This part closes the right side of a robot's shoulder fork and carries the joint's motor. Datum: motor axis on the turret's side face; x forward, y up, z outward.

- Turret: M6 threads at (±43, ±13) and (±13, −43); 5 mm pins at (±43, 0), standing out 6.
- Motor, inside: pilot 50, four M5 threads on a 70 circle at 45°. It shifts 1.5 each way towards the joint.
- Joint at (96.7, 72.9): fixed reducer output, 80 across, its face at z 2; eight M5 threads on a 68 circle, 22.5° off the line between the axes. A 42 mm shaft spins through.
- Pulleys and belt run from z 11 outward.
- Cover seat at z 20: arcs of 57 (motor) and 53 (joint), joined by hollow arcs of 150. M4 screws 52 from the motor at 87°, 180°, 273°, and 48 from the joint at 0°, ±93°, from that line.
- Peak torque 178 N m.
- 300 a year.

The cover seats at 20 mm, but the pulleys start at 11. So the part is milled from 6061 plate with its outside pocketed to a 10 mm floor. An 11.5 mm wide rim is left standing, which carries the cover and its six threads.

From inside, an 80 mm recess, 2 deep, centres the reducer's output, and a 45 mm bore clears the shaft. The M5 heads are sunk 3, so 5 mm of metal stays under them. At 6.1 kN each, they hold 8 x 6.1 x 0.15 x 34 = 249 N m by friction. The six M6, at 8.8 kN and on average 42 mm from their common centre, hold about 330 N m. Both exceed 178.

The motor's pilot and screws pass through slots that point at the joint, which tightens the belt. One pin has a round hole. The other has a slot pointing at the first, with 0.5 mm each way, so the tolerance of their spacing can't jam the part. Two set-ups reach everything; then it is painted, with the inside face, the outside pocket and all seats, holes and threads masked, since the bolted joints hold by friction and carry the earth on bare metal.

The part in CadQuery (millimetres):

```python
"""Shoulder cheek, where it sits in the robot: the origin is on the upright base axis (J1) at the floor, x forward, z up, and outward is -y.
The brief's datum is at (0.3, -60, 275.1); J2 is the shoulder joint."""

import math
import cadquery as cq

SHOULDER_X, SHOULDER_Z = 97, 348  # J2, from the J1 axis and the floor
LEAD_IN = 0.5  # chamfer of seats and spigots
FIT = 0.04  # added to a pin's diameter for the width of its slot
PITCH = {4: 0.7}
CLEARANCE = {5: 5.5, 6: 6.6}
COUNTERBORE = {5: 9.5, 6: 11}


def polar(r, angle):
    return r * math.cos(math.radians(angle)), r * math.sin(math.radians(angle))


def ring(d, count, start=0):
    return [polar(d / 2, start + 360 * k / count) for k in range(count)]


def corners(u, v):
    return [(a * u, b * v) for a, b in ((1, 1), (-1, 1), (-1, -1), (1, -1))]


def side(y, x, z, slope=0, normal=-1):
    """A plane across y that looks outward, or inward with a normal of 1."""
    return cq.Plane((x, y, z), (polar(1, slope)[0], 0, polar(1, slope)[1]), (0, normal, 0))


def turned(outline):
    """The solid of a closed (radius, z) outline."""
    return cq.Workplane("XZ").polyline(outline).close().revolve(360, (0, 0, 0), (0, 1, 0)).val()


def blind_hole(d, depth, drill, drill_depth, point=140):
    """A tapped or reamed hole, with the deeper drilled hole below it."""
    r, tip = d / 2, drill / 2
    end = -drill_depth - tip / math.tan(math.radians(point / 2))
    return turned([(0, 0), (r, 0), (r, -depth), (tip, -depth - 0.1), (tip, -drill_depth), (0, end)])


def seat(steps):
    """A stepped bore with a lead-in at each step: (diameter, depth from the face)."""
    outline, top = [(0, 0)], 0
    for d, depth in steps:
        outline += [(d / 2 + LEAD_IN, -top), (d / 2, -top - LEAD_IN), (d / 2, -depth)]
        top = depth
    return turned([*outline, (0, -top)])


def belt_centres(pitch, teeth, driven, driver):
    """Distance between the pulleys of an HTD belt."""
    r1, r2 = (n * pitch / math.tau for n in (driven, driver))
    c = teeth * pitch / 3
    for _ in range(20):
        a = math.asin((r1 - r2) / c)
        c = (teeth * pitch - r1 * (math.pi + 2 * a) - r2 * (math.pi - 2 * a)) / (2 * math.cos(a))
    return c


# Strain wave unit
OUTPUT = 80  # diameter
OUTPUT_BOLTS = (68, 8, 5, 22.5)  # circle, count, thread, first angle
INPUT_SHAFT = 42

# Servo motor flange
MOTOR_PILOT = 50
MOTOR_BOLTS = (70, 5)  # circle, thread

J2_CENTRES = belt_centres(5, 80, 35, 28)
TENSION = 1.5  # a motor shifts so far each way in its slots
PILOT, OUTPUT_SUNK = 2, 3  # depth of the recess that centres a reducer's output, and of its screws' counterbores
DOWEL, DOWEL_HOLE = 5, 6.2  # shut in between two blind holes
DOWEL_TRAVEL = 0.5  # the second dowel of a pair has so much room each way along its slot
CHEEK = 10


def lobe_screws(x, r, *angles):
    return [(x + polar(r, a)[0], polar(r, a)[1]) for a in angles]


SHOULDER_SLOPE = 37
SHOULDER_LOBES = (57, 53, J2_CENTRES, 150)  # radius at the motor and at the joint, their distance, radius of the waist
COVER_SCREW = 4
COVER_SCREWS = lobe_screws(0, 48, -93, 0, 93) + lobe_screws(-J2_CENTRES, 52, 87, 180, 273)

TURRET_HALF = 60
J2_MOTOR_X = SHOULDER_X - polar(J2_CENTRES, SHOULDER_SLOPE)[0]
J2_MOTOR_Z = SHOULDER_Z - polar(J2_CENTRES, SHOULDER_SLOPE)[1]
SHOULDER_RIM = 2.5  # the cheeks stand so far outside the cover
BELT_WALL = (10, 9)  # round the J2 belt, under its cover: height, and how far it reaches in
CHEEK_SCREW, CHEEK_SUNK = 6, 6
CHEEK_SCREWS = corners(43, 13) + [(-13, -43), (13, -43)]

INSIDE = -TURRET_HALF
OUTSIDE = INSIDE - CHEEK
WALL_TOP = OUTSIDE - BELT_WALL[0]


def joint_plane(y, normal=-1):
    return cq.Workplane(side(y, SHOULDER_X, SHOULDER_Z, SHOULDER_SLOPE, normal))


def motor_plane(y, normal=-1):
    return cq.Workplane(side(y, J2_MOTOR_X, J2_MOTOR_Z, 0, normal))


def shoulder_outline(y, grow=0):
    """Two lobes and a hollow waist; the joint's lobe is at the origin, the motor's on -x."""
    r1, r2, length, waist = SHOULDER_LOBES
    r1, r2, waist = r1 + grow, r2 + grow, waist - grow
    along = ((r1 + waist) ** 2 - (r2 + waist) ** 2 + length**2) / (2 * length)
    motor = cq.Vector(-length, 0)
    centre = cq.Vector(along - length, math.sqrt((r1 + waist) ** 2 - along**2))
    a = motor + (centre - motor).normalized() * r1
    b = centre.normalized() * r2
    return (
        joint_plane(y)
        .moveTo(b.x, -b.y)
        .threePointArc((r2, 0), (b.x, b.y))
        .threePointArc((centre.x, centre.y - waist), (a.x, a.y))
        .threePointArc((-length - r1, 0), (a.x, -a.y))
        .threePointArc((centre.x, waist - centre.y), (b.x, -b.y))
        .close()
    )


cheek = shoulder_outline(INSIDE, SHOULDER_RIM).extrude(CHEEK + BELT_WALL[0])
cheek = cheek.cut(shoulder_outline(OUTSIDE, -BELT_WALL[1]).extrude(BELT_WALL[0]))

# Seat of the reducer's output, from inside
output_seat = seat([(OUTPUT, PILOT), (INPUT_SHAFT + 3, CHEEK + 0.5)])
cheek = (
    cheek.copyWorkplane(joint_plane(INSIDE, 1))
    .pushPoints([(0, 0)])
    .cutEach(lambda loc: output_seat.moved(loc), True)
)

# A cheek's first dowel locates it. The second only clocks it, in a slot that points at the first.
dowel_hole = blind_hole(DOWEL, DOWEL_HOLE, DOWEL - 0.2, DOWEL_HOLE + 1)
cheek = (
    cheek.copyWorkplane(motor_plane(INSIDE, 1))
    .pushPoints([(-43, 0)])
    .cutEach(lambda loc: dowel_hole.moved(loc), True)
)
cheek = (
    cheek.copyWorkplane(motor_plane(INSIDE, 1))
    .pushPoints([(43, 0)])
    .slot2D(DOWEL + FIT + 2 * DOWEL_TRAVEL, DOWEL + FIT)
    .cutBlind(-DOWEL_HOLE)
)

# Screws of the reducer's output
circle, count, thread, first = OUTPUT_BOLTS
cheek = (
    cheek.copyWorkplane(joint_plane(OUTSIDE))
    .pushPoints(ring(circle, count, first))
    .cboreHole(CLEARANCE[thread], COUNTERBORE[thread], OUTPUT_SUNK)
)

# Screws into the turret; their counterbores also cut the belt wall
cheek = (
    cheek.copyWorkplane(motor_plane(WALL_TOP))
    .pushPoints(CHEEK_SCREWS)
    .cboreHole(CLEARANCE[CHEEK_SCREW], COUNTERBORE[CHEEK_SCREW], BELT_WALL[0] + CHEEK_SUNK)
)

# Threads for the cover. Threads are drilled three pitches deeper than they are tapped.
pitch = PITCH[COVER_SCREW]
cover_thread = blind_hole(COVER_SCREW, CHEEK + 1.5, COVER_SCREW - pitch, CHEEK + 1.5 + 3 * pitch)
cheek = (
    cheek.copyWorkplane(joint_plane(WALL_TOP))
    .pushPoints(COVER_SCREWS)
    .cutEach(lambda loc: cover_thread.moved(loc), True)
)

# Slots for the motor's pilot and screws, which shift along x to tighten the belt
pilot, screw = MOTOR_PILOT + 0.2, CLEARANCE[MOTOR_BOLTS[1]]
cheek = (
    cheek.copyWorkplane(joint_plane(OUTSIDE))
    .center(-J2_CENTRES, 0)
    .slot2D(pilot + 2 * TENSION, pilot)
    .cutBlind(-CHEEK)
)
cheek = (
    cheek.copyWorkplane(joint_plane(OUTSIDE))
    .center(-J2_CENTRES, 0)
    .pushPoints(ring(MOTOR_BOLTS[0], 4, 45 - SHOULDER_SLOPE))
    .slot2D(screw + 2 * TENSION, screw)
    .cutBlind(-CHEEK)
)

result = cheek
```
